We need a buoyancy block for the port leg of a hollow polyethylene rescue buoy. If the hull is holed, this block must still give at least 1.8 kg of lift.

Datum: x aft from the nose, y to starboard from the centre line, z up from the floor. The space is centred on x = 592, y = -218. There the hull's inner bottom and deck are about 115 mm apart; both are curved, and their surfaces come with this note. A round dimple stands 10 mm up from the bottom at that centre. The housing of a drive begins at x = 695, and cables pass between the block and the inner side of the leg.

The only way in is a round deck opening of 192 mm at x = 364, y = 0. The block must stay put in waves with nothing to service. Sea water may reach it. 1,000 a year.

Lift needs volume, and the deck opening limits the plan. A block 150 x 125 mm with R20 corners fits a 179 mm circle, so it passes the 192 mm hole. At about 119 mm high it holds some 2.2 litres; pressed to 115 mm in the hull it displaces 2.1, enough for 1.8 kg after its own weight.

The material is resilient closed-cell foam: it takes up no water if the hull floods, and it gives as it is pushed outboard. It is moulded on its own. Foaming in place would need no opening, but it would bury the cables.

Top and bottom follow the hull's inner faces, but the top stands 4 mm higher than the space. A rotomoulded wall varies by some 20%, which is 0.7 mm at each face, and the hull's shrinkage by some 1%, which is 1.2 mm over this height. So a block cut to the bare space could have 2.6 mm of play and rattle; the foam's own height varies by some 1% too, which makes it 3.8 mm. With the 4 mm the foam is always pressed: by 0.2 mm in the loosest case and by 7.8 mm in the tightest, 7% of its height, which resilient foam takes. The underside carries the hollow of the dimple; the block springs over it and is then held without glue or screws. Its long side is turned 35 degrees to the hull's axis, along the leg's shoulder, which leaves the cable way free.

The part in CadQuery (millimetres):

```python
"""Port foam."""

import math
from functools import cache
import cadquery as cq

WALL = 3.5
CHINE_Z = 154  # the widest line of the outer side
NOTCH_Z, NOTCH_BAND = 86, 14  # the widest line of the notch, and half its upright band
CHINE = [(1, 0, 24), (6, 34, 24), (47, 80, 24), (124, 137, 22), (239, 206, 18), (394, 278, 14), (566, 337, 12), (734, 378, 10), (882, 399, 8), (1010, 402, 8)]  # x, y, half the upright band
NOTCH = [(645, 0), (648, 37), (660, 77), (685, 120), (722, 158), (767, 184), (817, 198), (871, 202), (937, 204), (1010, 206)]
DECK_LINES = [
    [(2, 192), (2, 193), (2, 193), (2, 191), (3, 187), (3, 182), (3, 178), (4, 175), (4, 172), (4, 172)],
    [(9, 210), (10, 210), (11, 210), (12, 209), (12, 205), (13, 198), (14, 193), (15, 190), (16, 187), (16, 186)],
    [(25, 224), (25, 224), (25, 224), (25, 223), (26, 220), (29, 214), (31, 208), (34, 203), (36, 200), (36, 199)],
    [(44, 231), (44, 231), (45, 231), (46, 230), (48, 226), (50, 220), (54, 214), (57, 208), (58, 206), (58, 205)],
    [(71, 236), (71, 236), (71, 233), (71, 227), (71, 218), (72, 208), (74, 199), (77, 196), (80, 200), (81, 200)],
    [(88, 209), (88, 207), (88, 201), (88, 190), (88, 176), (88, 165), (88, 157), (89, 157), (90, 165), (91, 168)],
    [(96, 146), (96, 146), (96, 144), (96, 138), (96, 132), (96, 128), (96, 126), (96, 127), (97, 131), (97, 133)]]
BOTTOM_LINES = [
    [(95, 62), (95, 62), (95, 62), (95, 62), (95, 66), (94, 68), (94, 66), (95, 36), (96, 32), (96, 34)],
    [(75, 52), (75, 52), (75, 55), (75, 66), (76, 86), (78, 100), (81, 64), (85, 4), (86, 4), (86, 6)],
    [(41, 31), (41, 31), (41, 31), (41, 34), (39, 76), (33, 110), (22, 76), (12, 0), (17, 2), (18, 4)],
    [(13, 30), (13, 30), (13, 33), (15, 54), (17, 96), (14, 110), (9, 102), (6, 30), (8, 30), (10, 30)],
    [(3, 78), (3, 80), (3, 86), (4, 98), (4, 110), (4, 114), (4, 116), (4, 116), (7, 113), (8, 113)]]
COWL_X, COWL_SWEEP, COWL_HALF = 154, 88, 138  # crest of the display's cowl: its apex, and how far it sweeps aft at that half width
FOAM_BLOCK = ((592, 218), 35, (150, 125))  # middle, heading, size
FOAM_R, DIMPLE_D, DIMPLE_H, DIMPLE_DRAFT = 20, 20, 10, 45
FOAM_SQUEEZE = 4  # a block is moulded so much higher than its space, which takes up the scatter of hull and foam
DISPLAY_X, DISPLAY_Z, DISPLAY_TILT = 200, 243, 20


def lean(height, angle):
    return height * math.tan(math.radians(angle))


@cache
def station(k):
    """The control points round the hull at one station; negative stations lie to port."""
    if k < 0:
        return [(x, -y, z) for x, y, z in station(-k)]
    if k >= len(CHINE):
        return [tuple(2 * p - q for p, q in zip(a, b)) for a, b in zip(station(k - 1), station(k - 2))]
    (xo, yo, band), (xi, yi) = CHINE[k], NOTCH[k]
    ring = [(0, CHINE_Z), (0, CHINE_Z + band), *(line[k] for line in DECK_LINES), *((100, NOTCH_Z + s * NOTCH_BAND) for s in (1, 0, -1)),
            *(line[k] for line in BOTTOM_LINES), (0, CHINE_Z - band)]
    return [(xo + (xi - xo) * share / 100, yo + (yi - yo) * share / 100, z) for share, z in ring]


def batten(point, t):
    """A fair curve (cubic B-spline) along the control points point(0), point(1), ... at t."""
    k, f = math.floor(t), t % 1
    weights = ((1 - f) ** 3, 3 * f**3 - 6 * f * f + 4, 3 * (f + f * f - f**3) + 1, f**3)
    return [sum(w * c for w, c in zip(weights, column)) / 6 for column in zip(*(point(k + i) for i in (-1, 0, 1, 2)))]


def blend(a, b, reach):
    """The higher of two heights, with the corner between them rounded."""
    return max(a, b) + max(reach - abs(a - b), 0) ** 3 / (6 * reach**2)


def cowl(x, y):
    """Height of the display's cowl: a flat face toward the rider, and a bonnet that falls away from its crest."""
    crest = COWL_X + COWL_SWEEP * abs(y / COWL_HALF) ** 2.6
    face, top = (DISPLAY_Z - lean(at - DISPLAY_X, DISPLAY_TILT) for at in (x, crest))
    ahead, steep = crest - x, 0.25 + 0.75 * math.tanh((y / 70) ** 2)
    return -blend(-face, steep * ahead + 0.003 * ahead * abs(ahead) - top, 12 + 16 * steep)


def skin_point(u, v):
    """u runs round the hull from the chine over the deck (0 to 18), v from the centre line to the stern (0 to 9)."""
    x, y, z = batten(lambda k: batten(lambda i: station(k)[i % 18], u), v)
    return cq.Vector(x, y, blend(z, cowl(x, y), 20) if 1 < u % 18 < 7 else z)


@cache
def skin_normal(u, v):
    at = skin_point(u, v)
    return at, (skin_point(u + 0.002, v) - at).cross(skin_point(u, v + 0.002) - at).normalized()


def skin(proud=0.0):
    """The starboard half of the hull's smooth body, or of one that stands so much proud of it. Sections lie closer over the cowl."""
    steps = {2: 6, 3: 12, 4: 14, 5: 5}
    panels = [[*(i + k / steps.get(i, 3) for i in range(first, last) for k in range(steps.get(i, 3))), last] for first, last in ((-2, 12), (12, 16))]  # topsides, bottom
    vs = [-2 / 6, -1 / 6, *(i + k / n for i, n in enumerate((6, 6, 6, 6, 4, 3, 3, 3, 3)) for k in range(n)), 9]

    def point(u, v):
        at, out = skin_normal(u, v)
        if v in (vs[0], vs[-1]):  # flat ends
            chine, notch = skin_point(0, v), skin_point(10, v)
            return (at + out * proud).projectToPlane(cq.Plane(chine, normal=(notch - chine).cross(cq.Vector(0, 0, 1))))
        return at + out * proud

    def curve(us, v):
        tangents = [(point(u + step, v) - point(u, v)) * (1 / step) for u, step in ((us[0], 0.002), (us[-1], -0.002))]
        return cq.Edge.makeSpline([point(u, v) for u in us], tangents=tangents, parameters=us, scale=False)

    return cq.Solid.makeLoft([cq.Wire.assembleEdges([curve(us, v) for us in panels]) for v in vs])


def on_skin(x, y):
    """The place where the bottom lies under x, y; its z points outward."""
    hull = skin()
    inside = cq.Edge.makeLine(cq.Vector(x, y, 0), cq.Vector(x, y, 300)).intersect(hull)
    at = min(inside.Vertices(), key=lambda vertex: vertex.Z)
    out = min(hull.Faces(), key=at.distance).normalAt(at.Center())
    out = out * math.copysign(1, -out.z)
    return cq.Plane(at.Center(), xDir=cq.Vector(0, 1, 0).cross(out), normal=out).location


def dimple():
    """The bulge that the dimple in the bottom makes inside the hull, up from z = 0 at the dimple's floor."""
    radius = DIMPLE_D / 2 + WALL * math.tan(math.radians(45 - DIMPLE_DRAFT / 2))
    height = 2 * DIMPLE_H + WALL
    cone = cq.Solid.makeCone(radius, radius + lean(height, DIMPLE_DRAFT), height, cq.Vector(0, 0, -WALL))
    return cq.Workplane(obj=cone).faces("<Z").edges().fillet(3 + WALL).val()


def foam_block():
    """Moulded to fit between bottom and deck, with squeeze; drawn free. It passes the hatch upright, and is pushed outboard until it springs over its dimple."""
    middle, heading, size = FOAM_BLOCK
    room = skin(-WALL)

    def column(z, height):
        return (
            cq.Workplane("XY", origin=(*middle, z))
            .transformed(rotate=(0, 0, heading))
            .rect(*size)
            .extrude(height)
            .edges("|Z")
            .fillet(FOAM_R)
        )

    # follows the deck, raised by the squeeze
    top = column(CHINE_Z, 150).intersect(room.moved(cq.Location((0, 0, FOAM_SQUEEZE))))
    seat = on_skin(*middle) * cq.Location((0, 0, -DIMPLE_H))
    return column(0, CHINE_Z).intersect(room).cut(dimple().moved(seat)).union(top)


result = foam_block().mirror("XZ")
```
